- One of a cargo drone's four legs, from side frame to skid. 600 a year.
- Datum: centre of the leg's top end; x toward the craft's near end, z up, outboard is -y.
- Top socket: 22.2 mm bore, 30 deep, upright. Its M4 cross bolt is at z -19, level, turned 30° from x toward y.
- A bracket with a 22.2 mm bore sits round the upright part; M4 cross bolt along y at z -61.
- A brace clamps round 22 mm of straight leg at (32, -20, -177).
- The skid, a 22 x 19 mm tube along x, butts on at (-15, -114, -556). An 18.7 mm spigot reaches 35 mm into the leg's bore there, and a clamp grips the last 12 mm of the leg's outside.
- For stability the foot, in its foam, reaches out to about x 180. A foam sleeve with a 22 mm bore covers this corner and touches the ground.
- Hard landing on level ground: 310 N upward where the foot comes level.
- Mud, rain, rough ground.

The neighbours fit a 22 mm round with a 19 mm bore, and the leg changes direction twice, so it is one bent tube of 6061-T6, 22 x 1.5 mm. Welded or jointed corners would sit where the bending is greatest.

It drops straight for 85 mm, which leaves room for socket and bracket. It then splays 25° outward to the foot and turns back level to meet the skid. Both bends have a 55 mm radius, 2.5 diameters, so one bending tool makes them. Their outside stretches by 11/55 = 20%, and 6061-T6 breaks at about 12%, so the tube is bent over a mandrel in temper T4 and then aged to T6. The brace's place stays on straight tube.

In a hard landing the foot bears 152 mm to the side of the knee, where its bend comes level: 310 N x 0.152 m on a section of 464 mm³ gives 102 MPa, and about 120 MPa at the bracket's bolt hole, with no help counted from the brace. Two 4.2 mm cross holes take the M4 bolts, which also fix the leg's rotation.

CAD program (FreeCAD, mm):

```python
"""Right leg."""

import math
import FreeCAD as App
import Part
from FreeCAD import Vector

FRAME_APOTHEM = 222
BEAM = 20
BEAM_Z = 587
LEG_D, LEG_WALL, LEG_BEND, LEG_ALONG = 22, 1.5, 55, 46
FOAM_D = 42
KNEE_Z, FOOT_X, SKID_Y, SKID_X = 480, 332, 283, 136
LEG_X = FRAME_APOTHEM / 2 + LEG_ALONG * math.cos(math.radians(30))
LEG_Y = FRAME_APOTHEM * math.cos(math.radians(30)) - LEG_ALONG / 2
LEG_TOP, SKID_Z = BEAM_Z - BEAM / 2, FOAM_D / 2
SOCKET_BOLT = 19
BRACKET_Z = 505
BRACKET_H = 22
LEG_CORNERS = [Vector(LEG_X, LEG_Y, LEG_TOP), Vector(LEG_X, LEG_Y, KNEE_Z), Vector(FOOT_X, SKID_Y, SKID_Z), Vector(SKID_X, SKID_Y, SKID_Z)]
Y = Vector(0, 1, 0)
Z = Vector(0, 0, 1)


def polar(r, angle, z=0):
    return Vector(r * math.cos(math.radians(angle)), r * math.sin(math.radians(angle)), z)


def drill(shape, d, depth, *places):
    """Holes from each place (a point and the way out of it) down against its way."""
    return shape.cut([Part.makeCylinder(d / 2, depth + 2, at + way, way * -1) for at, way in places])


def bent_path(corners, radius):
    edges = []
    start = corners[0]
    for before, corner, after in zip(corners, corners[1:], corners[2:]):
        a = (before - corner).normalize()
        b = (after - corner).normalize()
        half = a.getAngle(b) / 2
        middle = (a + b).normalize()
        bend_start = corner + a * (radius / math.tan(half))
        bend_end = corner + b * (radius / math.tan(half))
        bend_middle = corner + middle * (radius / math.sin(half) - radius)
        edges.append(Part.LineSegment(start, bend_start).toShape())
        edges.append(Part.Arc(bend_start, bend_middle, bend_end).toShape())
        start = bend_end
    edges.append(Part.LineSegment(start, corners[-1]).toShape())
    return Part.Wire(edges)


def pipe(corners, radius, d, bore):
    path = bent_path(corners, radius)
    outside, inside = [
        path.makePipeShell([Part.Wire(Part.makeCircle(size / 2, corners[0], corners[1] - corners[0]))], True, False)
        for size in (d, bore)
    ]
    return outside.cut(inside)


def leg_corners(hand):
    """The corners of a leg's centre line, from its top."""
    return [Vector(p.x - LEG_X, hand * (p.y - LEG_Y), p.z - LEG_TOP) for p in LEG_CORNERS]


def leg_holes(hand):
    """Where the two cross holes enter a leg."""
    return [(way * (LEG_D / 2) + Z * z, way) for way, z in ((polar(1, -30 * hand), -SOCKET_BOLT), (Y * hand, BRACKET_Z + BRACKET_H / 2 - LEG_TOP))]


def leg(hand):
    tube = pipe(leg_corners(hand), LEG_BEND, LEG_D, LEG_D - 2 * LEG_WALL)
    return drill(tube, 4.2, LEG_D, *leg_holes(hand))


def make_right_leg():
    return leg(-1)


result = make_right_leg()
Part.show(result)
```
